A terminal block has to be held in front of a reactor's core. Please design the piece between them.

Two M4 bolts stick out of the core, 56.25 mm either side of the centre. Your part sits on them between serrated nuts with 10 mm flanges, one behind and one in front. The nut behind has its flange towards the core, so your part rests on its other end, a hexagon 7 mm across flats. The block's flat back rests on your front face, with two ribs above and below that leave 23.3 mm between them. Two M3 × 30 screws come through the block, 32 mm either side of the centre, on the same level as the bolts. They reach 3.8 mm past the block's back, and there is no access behind for a nut.

A wire may pull the block upward with 135 N, acting 9.3 mm in front of your face. Tightening a terminal adds 2.3 N·m in the plane of the face. The part must also be earthed through its bolts. Yearly need: 20,000.

Nothing here needs a bend, so a flat plate of 2.5 mm steel will do. It is pierced, tapped and blanked in one die, then zinc plated so that it conducts at the nuts.

The plate is 23 mm high, which drops between the block's ribs with 0.3 mm of play; the ribs then help to stop the block turning. It is 122 mm wide, which seats all but the outer 0.25 mm of the front nuts' flanges at the 4.5 mm bolt holes, and the whole of the rear nuts' 7 mm ends. The M3 threads are cut straight in the sheet, since no nut can be fitted behind. At 0.5 mm pitch, 2.5 mm gives five threads.

The wire pull acts 10.6 mm from the plate's middle and twists it with 1.4 N·m. Even if one end took it all, the stress beside a screw hole would be about 3 × 1,430 / (20 × 2.5²) = 34 MPa.

The model, in OpenSCAD:

```openscad
// Carrier.

$fn = 96;

CORE_W = 122;
BOLT_X = 56.25;
BOLT_HOLE = 4.5;
SHEET = 2.5;
TIP_R = 1.25;
FIX_D = 3;
CARRIER_H = 23;
POLE_PITCH = 16;
FIX_X = 2 * POLE_PITCH;

module carrier() {
    rotate([90, 0, 0])
        linear_extrude(height = SHEET)
            difference() {
                offset(r = TIP_R)
                    square([CORE_W - 2 * TIP_R, CARRIER_H - 2 * TIP_R], center = true);
                for (side = [-1, 1]) {
                    translate([side * BOLT_X, 0])
                        circle(d = BOLT_HOLE);
                    translate([side * FIX_X, 0])
                        circle(d = FIX_D);
                }
            }
}

carrier();
```
